- Covers the terminals of a 460 V motor and takes the supply conduit. Heights are from its joint face, positions from its centre.
- Tray: 58 × 96 mm with 5 mm corners; tapped M4 holes at (±23.75, ±42.75). Its rim is 2.5 mm wide and passes inside the screws; a sponge gasket lies on it. At each screw a stop stands 1.3 mm above the rim and meets the lid's joint face.
- Screws: M4 × 20, with 8 mm to engage in the tray. Under each head goes a toothed washer, 8 mm across and 0.9 mm thick, which cuts through the paint and bonds the lid to the earthed tray.
- Terminal board: 50 mm wide, y from 4 to 29, up to 21.7 mm high.
- Conduit: half-inch fitting in a 22.2 mm hole in a long side, with a 29 mm locknut inside, clear of the terminals.
- No more than 42 mm high.
- Coolant splash; the pull of a conduit.
- 6,000 needed a year.

The locknut sets the size. It is 29 mm across, so the inside is 30.5 mm high and the hole's centre sits at 15.5 mm. At y = −19 the nut clears the corner post by about 1 mm and the terminal board by 8.5 mm. The lid is then 33 mm high, and the board has almost 9 mm above it for wires.

It is die-cast in A380 with 2.5 mm walls and 1.5° of draft. A slide in the die forms the conduit hole, so nothing is drilled.

The corners are cut down to 11 mm, where the screw heads sit on their 0.9 mm toothed washers. A 20 mm screw then reaches 8 mm into the tray, and its hole stays outside the sealed room. The front has a shallow panel, 45 × 26 mm and 0.6 mm deep.

The part in build123d (millimetres):

```python
"""Box lid."""

from math import radians, tan
from build123d import *

UP = (Align.CENTER, Align.CENTER, Align.MIN)
DIE_DRAFT = 1.5
PIN_DRAFT = 3
CLEAR = {4: 4.5, 5: 5.5, 6: 6.6}
BOX_W, BOX_L, BOX_ROUND, BOX_WALL = 58, 96, 5, 2.5
LID_H = 33
LID_SEAT = 11
NOTCH = 10.5
NOTCH_ROUND, ROOM_ROUND = 4, 2
CONDUIT_D, CONDUIT_Y, CONDUIT_Z = 22.2, -19, 15.5  # for a 1/2 in conduit fitting and its 29 mm locknut
PANEL_W, PANEL_L, PANEL_Y, PANEL_DEPTH = 45, 26, 21.5, 0.6
LID_SCREWS = [(i * (BOX_W - NOTCH) / 2, j * (BOX_L - NOTCH) / 2) for i in (-1, 1) for j in (-1, 1)]


def lean(length, angle):
    return length * tan(radians(angle))


def turned(*corners):
    """A solid of revolution about z, from corners (r, z) or (r, z, rounding)."""
    with BuildPart() as part:
        with BuildSketch(Plane.XZ) as section:
            with BuildLine():
                Polyline(*[c[:2] for c in corners], close=True)
            make_face()
            for r, z, radius in (c for c in corners if len(c) == 3):
                fillet(section.vertices().sort_by_distance((r, z, 0))[0], radius)
        revolve(axis=Axis.Z)
    return part.part


def box_corners(more):
    """The four corners in which the lid screws stand, grown by more."""
    with BuildSketch() as corners:
        with GridLocations(BOX_W, BOX_L, 2, 2):
            RectangleRounded(2 * (NOTCH + more), 2 * (NOTCH + more), NOTCH_ROUND + more)
    return corners.sketch


def box_room(wall):
    """The inside of the box at its joint: it passes round a post at each lid screw."""
    with BuildSketch() as room:
        Rectangle(BOX_W - 2 * wall, BOX_L - 2 * wall)
        add(box_corners(wall), mode=Mode.SUBTRACT)
        fillet([v for v in room.vertices() if abs(v.X) > BOX_W / 2 - wall - 0.1 or abs(v.Y) > BOX_L / 2 - wall - 0.1], ROOM_ROUND)
    return room.sketch


def conduit_pin(length):
    """The conduit hole's cone, from the inside of the lid's wall outward."""
    pin = turned((0, 0), (CONDUIT_D / 2, 0), (CONDUIT_D / 2 + lean(length, PIN_DRAFT), length), (0, length))
    return Plane((BOX_WALL + 1 - BOX_W / 2, CONDUIT_Y, CONDUIT_Z), z_dir=(-1, 0, 0)) * pin


def lid_outside():
    with BuildPart() as lid:
        with BuildSketch():
            RectangleRounded(BOX_W, BOX_L, BOX_ROUND)
        extrude(amount=LID_H, taper=DIE_DRAFT)
        flare = lean(LID_H - LID_SEAT, DIE_DRAFT)
        with BuildSketch(Plane.XY.offset(LID_H)):
            add(box_corners(flare))
        extrude(amount=LID_SEAT - LID_H, taper=DIE_DRAFT, mode=Mode.SUBTRACT)
        corners = [e for e in lid.edges() if abs(e.center().Z - (LID_H + LID_SEAT) / 2) < 0.1 and (abs(e.center().X) > BOX_W / 2 - 1 or abs(e.center().Y) > BOX_L / 2 - 1)]
        fillet(corners, 2)
        fillet(lid.edges().group_by(Axis.Z)[-1], 1.5)
        with BuildSketch(Plane.XY.offset(LID_H)):
            with Locations((0, PANEL_Y)):
                RectangleRounded(PANEL_W, PANEL_L, 1.5)
        extrude(amount=-PANEL_DEPTH, taper=15, mode=Mode.SUBTRACT)
    return lid.part


def lid_room():
    with BuildPart() as room:
        with BuildSketch():
            add(box_room(BOX_WALL))
        extrude(amount=LID_H - BOX_WALL)
        draft(room.faces().group_by(Axis.Z)[1], Plane.XY, DIE_DRAFT)
        fillet(room.edges().group_by(Axis.Z)[-1], 1)
        with Locations(*LID_SCREWS):
            Cone(CLEAR[4] / 2 + lean(LID_SEAT, 2), CLEAR[4] / 2, LID_SEAT, align=UP)
    return room.part


with BuildPart() as lid:
    add(lid_outside())
    add([lid_room(), conduit_pin(5)], mode=Mode.SUBTRACT)

result = lid.part
```
